The clamp lever of a pin-grinding fixture rocks on this pin each time a workpiece is changed. Depths are from the front face of the bracket that carries it.
- Bracket: steel, with a 6 mm hole right through. The front cheek runs from 0 to 7.45 mm, the rear cheek from 15.35 to 20.5 mm.
- Behind the bracket, at 20.5 mm, lies the body. The bracket slides on it, so nothing may stick out there.
- Lever: steel, 7.8 mm thick, with a 6 mm hole. It swings through 32° and must turn easily with little play, because play shows at the clamp.
- The pin goes in from the front and must not work loose.
- Load: 94 N from the spring plus 27 N from the clamped workpiece, 121 N in all, across the pin.
- Grinding grit, coolant mist and an occasional drop of oil.
- One per fixture, 600 a year.

Steel rocking on steel with little oil tends to gall, so the pin is phosphor bronze, turned and ground. The pressure is low: 121 N / (6 × 7.8 mm²) = 2.6 MPa in the lever.

It has two diameters. The first 7 mm measure 6.015 mm and press into the front cheek, which keeps the pin in place without a screw or clip. This part ends 0.45 mm before the fork, so it cannot pinch the lever. The rest is 5.96 mm, which gives the lever 0.04 mm of play and slips through both cheeks by hand until the last 7 mm bite. A 0.3 mm chamfer on the leading end helps it find the holes.

At 20 mm long and pressed in flush, the pin reaches 4.65 mm into the rear cheek, with 0.02 mm of room all round. The 121 N bend its end by only about 0.002 mm, so the front cheek carries the whole load and the rear one merely backs the pin up if it is overloaded. The lever's middle is 4.4 mm beyond the press fit, which makes the bending stress 121 N × 4.4 mm / 20.8 mm³ = 26 MPa, little for phosphor bronze. It ends 0.5 mm short of the face that slides on the body.

CAD program (FreeCAD, mm):

```python
"""Pivot pin."""

import FreeCAD as App
import Part
from FreeCAD import Vector

BREAK = 0.3
PRESS = 0.015
PLAY = 0.04
PIVOT_D = 6
PIVOT_L, PIVOT_GRIP, PIVOT_TIGHT_D = 20, 7, PIVOT_D + PRESS  # pressed into the front cheek


def round_step(d, z0, z1):
    return Part.makeCylinder(d / 2, z1 - z0, Vector(0, 0, z0))


def rims(piece, d, *heights):
    """The circular edges of diameter d at these heights."""
    circles = [e for e in piece.Edges if isinstance(e.Curve, Part.Circle)]
    return [e for e in circles if abs(2 * e.Curve.Radius - d) < 0.01 and any(abs(e.Curve.Center.z - z) < 0.01 for z in heights)]


pin = round_step(PIVOT_TIGHT_D, 0, PIVOT_GRIP)
pin = pin.fuse(round_step(PIVOT_D - PLAY, 0, PIVOT_L)).removeSplitter()
pin = pin.makeChamfer(BREAK, rims(pin, PIVOT_D - PLAY, PIVOT_L))

result = pin
Part.show(result)
```
